Job: join the J5 drive's output to the J6 drive, whose axis stands beside the forearm. J6 is z, tool toward +z; J5 is y, at z = 0.

J5's output face is at y = −76: Ø32 pilot, eight M3 on Ø44 starting 22.5° from z, 2.5 mm dowel at x = 12.8, z = 17.9. Its screws can only be driven from inside this part. The forearm ends at y = −68, Ø80 outside, with a seal of 70.4 mm inner diameter.

J6's flange, Ø70, seats at z = 21.5 and enters from the seam at z = 70, which takes a Ø74 seal. Body Ø58. Use at least six of its eight M3 on Ø64; dowel 2.5 mm at x = −29.6, y = 12.2.

A cover closes the back along a 45° plane through z = −14, rising toward +y. It needs three M2.5 threads at radius 31.5 (30°, 150°, 270°) and two 6 mm peg holes at radius 36.6 (37.5°, 142.5°), which lean 2° from z, toward −y as they go in.

Loads: 180 N at z = 103.5; 36 N m about J6. 1,500 a year.

The hard part is reaching J5's screws. The slanted opening lets a driver in along y for six of them, but the two nearest the tool lie behind the J6 seat. So the core leaves a way for the driver through that seat, and J6 gives up two screws: the one at +y, which stood there, and the one at −y, whose place the cover's thread at 270° takes. The six left hold 6 × 3 kN × 0.15 × 0.032 m = 86 N m by friction, well over the 36 N m about J6.

With such passages, casting is the only sensible form: A356 in a metal die round a sand core, 4 mm walls. A Ø69 spigot reaches through the forearm's seal to the output face. Its web is 7 mm thick and is milled on both sides, so that the screw heads sit flat.

J6's seat ring is 8.5 mm thick under the drive's flange, where it is milled from behind. It also carries the cover's three threads and the two reamed peg holes, so cover and drive are located by the same ring.

CAD program (CadQuery, mm):

```python
"""Wrist housing."""

import math
import cadquery as cq

WRIST_OFFSET = 136  # J4 to J6, along J5
SEAM = 0.8  # gap between links that turn on each other
CROSS_R = 40
CROSS_SEAM = 68
BARREL_R, BARREL_BELLY, BARREL_TOP, BARREL_END, BARREL_BLEND = 42, 44, -72, 70, 24  # J6 barrel
HOOD_SEAM_Z = -14  # the wrist cover's seam crosses the J6 axis here, at 45 degrees
MARK_D, MARK_DEPTH = 2, 0.8  # zero marks: a pair faces each other across each seam when the arm stands upright
CAP_SCREW_R = 31.5
CAST_WALL = 4
LEAD_IN = 0.4  # chamfer at each step of a bore
DOWEL_PLAY = 0.04
DOWEL_LEAD = 0.6
KEY_D, KEY_PROUD = 2.5, 3  # the dowel that clocks a drive in its seat
FIT = 0.02  # play on the radius at pilots and bonded seats
SLEEVE_FLANGE = 6
SLEEVE_WALL = 4
OUTPUT_FLANGE = 5
OUTPUT_BOSS_R = 16
WEB, BACK_FACE_R, BACK_STOCK = 7, 26.5, 1  # under the screws on a drive's output; the wrist's web is faced from behind
SEAT_RING = 9.5
J5_FACE, J6_FACE = 55, 51  # where the drives lie in their links
J5_CLOCK = 22.5  # of the bolt circle in the wrist
SPIGOT_R = 34.5
CAP_ANGLES = (150, 270, 30)
HOOD_LEAN = 2
PEG_R = 36.6
PEG_ANGLES = (37.5, 142.5)
PEG_D = 6
PEG_LENGTH = 5

# the joint drive, the same size at J5 and J6
OUTSIDE, BOLT_R, BOLTS = 70, 32, 8
OUTPUT_R, OUTPUT_BOLTS = 22, 8
LENGTH, STATOR = 23.5, 50
DOWEL, DOWEL_ANGLE = 2.5, 13

SEAT_Z = J6_FACE - SLEEVE_FLANGE - LENGTH
MOUTH = BARREL_END - SEAT_Z  # seat to seam
SEAM_SEAL_R, SEAM_SEAL_DEPTH = 37, 4
HOOD_POST_FOOT, POST_FACE_R = SEAT_Z - SEAT_RING + BACK_STOCK, CAP_SCREW_R + 3.5

clock = math.radians(J5_CLOCK)
SEAT = cq.Plane(origin=(0, 0, SEAT_Z), xDir=(0, 1, 0), normal=(0, 0, 1))
DRIVEN = cq.Plane(origin=(0, J5_FACE - WRIST_OFFSET, 0), xDir=(math.sin(clock), 0, math.cos(clock)), normal=(0, 1, 0))
FLIP = cq.Location((0, 0, 0), (1, 0, 0), 180)


def wrist_skin(wall=0):
    """The J6 barrel, slightly bellied, with its branch to J5."""
    barrel = (
        cq.Workplane("YZ")
        .moveTo(BARREL_R - wall, BARREL_END)
        .threePointArc((BARREL_BELLY - wall, 0), (BARREL_R - wall, BARREL_TOP))
        .lineTo(0, BARREL_TOP)
        .lineTo(0, BARREL_END)
        .close()
        .revolve(360, (0, 0, 0), (0, 1, 0))
    )
    branch = (
        cq.Workplane(cq.Plane(origin=(0, 0, 0), xDir=(0, 0, 1), normal=(0, -1, 0)))
        .circle(CROSS_R - wall)
        .extrude(90)
    )
    past_seam = (
        cq.Workplane("XZ")
        .workplane(offset=WRIST_OFFSET - CROSS_SEAM - SEAM)
        .rect(200, 200)
        .extrude(50)
    )
    return barrel.union(branch).edges("%BSPLINE").fillet(BARREL_BLEND + wall).cut(past_seam)


def polar(radius, angles):
    return [(radius * math.cos(math.radians(a)), radius * math.sin(math.radians(a))) for a in angles]


def turned(profile, plane=None, at=None):
    """A profile of (radius, z), revolved about z."""
    piece = cq.Workplane("XZ").polyline(profile).close().revolve(360, (0, 0, 0), (0, 1, 0)).val()
    if at is not None:
        piece = piece.moved(at)
    if plane is not None:
        piece = piece.moved(cq.Location(plane))
    return cq.Workplane(obj=piece)


def stepped(mouth, steps):
    """A stepped bore that runs down from z = mouth, with a lead-in at each step."""
    points, z = [(0, mouth + 1), (steps[0][0] + LEAD_IN, mouth + 1)], mouth
    for r, floor in steps:
        points += [(r + LEAD_IN, z), (r, z - LEAD_IN), (r, floor)]
        z = floor
    return points + [(0, z)]


def dowel_hole(d, depth, through=True):
    r, sink_r = (d + DOWEL_PLAY) / 2, (d + DOWEL_LEAD) / 2
    side = [(sink_r + 0.2, 0.2), (r, r - sink_r), (r, -depth)]
    if not through:
        side += [(r - 0.1, -depth), (r - 0.1, -depth - 0.5)]
    return [(0, 0.2), *side, (0, side[-1][1])]


def screw_ways():
    """Cored through the J6 seat, for the two screws of J5 nearest the tool and their driver."""
    x, z = OUTPUT_R * math.sin(clock), OUTPUT_R * math.cos(clock)
    slots = (
        cq.Workplane("XZ")
        .pushPoints([(x, z - 8), (-x, z - 8)])
        .slot2D(16 + 7.4, 7.4, 90)
        .extrude(56)
    )
    driver_way = (
        cq.Workplane("XZ")
        .center(0, z - 8)
        .rect(2 * x + 8, 23.6)
        .extrude(-39.6)
        .edges("|Y")
        .fillet(4)
    )
    return driver_way.union(slots)


def wrist_room():
    back = OUTPUT_FLANGE + WEB + BACK_STOCK
    seat = turned([(0, -SEAT_RING), (41, -SEAT_RING), (42, 5), (0, 5)], SEAT)
    rim = cq.Workplane(SEAT).workplane(offset=MOUTH - 8).circle(50).extrude(9)
    web = turned(
        [(0, 0), (45, 0), (45, back + 5), (BACK_FACE_R + 5, back + 5), (BACK_FACE_R + 1.5, back), (0, back)],
        DRIVEN,
    )
    return wrist_skin(CAST_WALL).cut(seat).cut(rim).cut(web).union(screw_ways())


# outside, with the spigot toward J5
spigot = (
    cq.Workplane(DRIVEN)
    .workplane(offset=OUTPUT_FLANGE)
    .circle(SPIGOT_R)
    .extrude(CROSS_SEAM + SEAM - J5_FACE + 1 - OUTPUT_FLANGE)
)
housing = wrist_skin().union(spigot)

# all that lies on the cover's side of its seam
beyond = (
    cq.Workplane(cq.Plane(origin=(0, 0, HOOD_SEAM_Z), xDir=(0, 1, 1), normal=(-1, 0, 0)))
    .center(0, 65)
    .rect(240, 130)
    .extrude(170, both=True)
)
housing = housing.cut(beyond).cut(wrist_room())

# the stepped bore that takes the J6 drive, and the pilot for the output of J5
seat_steps = [
    (SEAM_SEAL_R, MOUTH - SEAM_SEAL_DEPTH),
    (OUTSIDE / 2 + FIT, 0),
    (STATOR / 2 + SLEEVE_WALL + 0.4, -SEAT_RING - 1),
]
pilot_steps = [(OUTPUT_BOSS_R, -(OUTPUT_FLANGE + WEB + 3 * BACK_STOCK))]
housing = housing.cut(turned(stepped(MOUTH, seat_steps), SEAT))
housing = housing.cut(turned(stepped(-OUTPUT_FLANGE, pilot_steps), DRIVEN, FLIP))

# faced from behind: the web and the feet of the hood's posts
housing = housing.cut(
    cq.Workplane(DRIVEN).workplane(offset=OUTPUT_FLANGE + WEB).circle(BACK_FACE_R).extrude(2 * BACK_STOCK)
)
housing = housing.cut(
    cq.Workplane("XY", origin=(0, 0, HOOD_POST_FOOT)).circle(POST_FACE_R).extrude(-2 * BACK_STOCK)
)

# The wrist's seat gives up two screws: one to the way for those of J5, one to a thread for the cover.
seat_angles = [k * 360 / BOLTS for k in range(BOLTS) if (k * 360 / BOLTS) % 180]
housing = housing.cut(
    cq.Workplane(SEAT).pushPoints(polar(BOLT_R, seat_angles)).circle(3 / 2).extrude(-SEAT_RING)
)
key_x, key_y = polar(BOLT_R, [540 / BOLTS])[0]
housing = housing.cut(
    turned(dowel_hole(KEY_D, KEY_PROUD + 1, False), SEAT, cq.Location((key_x, key_y, 0)))
)

# the reducer's bolt circle and dowel, entered from the face that lies toward it
housing = housing.cut(
    cq.Workplane(DRIVEN)
    .workplane(offset=OUTPUT_FLANGE)
    .polarArray(OUTPUT_R, 0, 360, OUTPUT_BOLTS)
    .circle(3.4 / 2)
    .extrude(WEB)
)
dowel_x, dowel_y = polar(OUTPUT_R, [DOWEL_ANGLE])[0]
housing = housing.cut(
    turned(dowel_hole(DOWEL, WEB), DRIVEN, cq.Location((dowel_x, dowel_y, OUTPUT_FLANGE)) * FLIP)
)

# threads for the hood's screws
housing = housing.cut(
    cq.Workplane("XY", origin=(0, 0, SEAT_Z))
    .pushPoints(polar(CAP_SCREW_R, CAP_ANGLES))
    .circle(2.5 / 2)
    .extrude(-SEAT_RING)
)

# peg holes, along the hood's pull
peg_r, peg_depth = PEG_D / 2, PEG_LENGTH + 0.8
peg_hole = [
    (0, 0.2),
    (peg_r, 0.2),
    (peg_r, -peg_depth),
    (peg_r - 0.1, -peg_depth),
    (peg_r - 0.1, -peg_depth - 0.5),
    (0, -peg_depth - 0.5),
]
for x, y in polar(PEG_R, PEG_ANGLES):
    lean = cq.Location((0, 0, 0), (1, 0, 0), HOOD_LEAN)
    housing = housing.cut(turned(peg_hole, at=cq.Location((x, y, SEAT_Z - SEAT_RING)) * lean * FLIP))

# zero marks at the seams of J6 and J5
for x, y, z in ((42.3, 0, BARREL_END - 6), (40, CROSS_SEAM - WRIST_OFFSET + 4, 0)):
    housing = housing.cut(
        cq.Workplane("YZ", origin=(x - MARK_DEPTH, y, z)).circle(MARK_D / 2).extrude(MARK_DEPTH + 0.5)
    )

result = housing
```
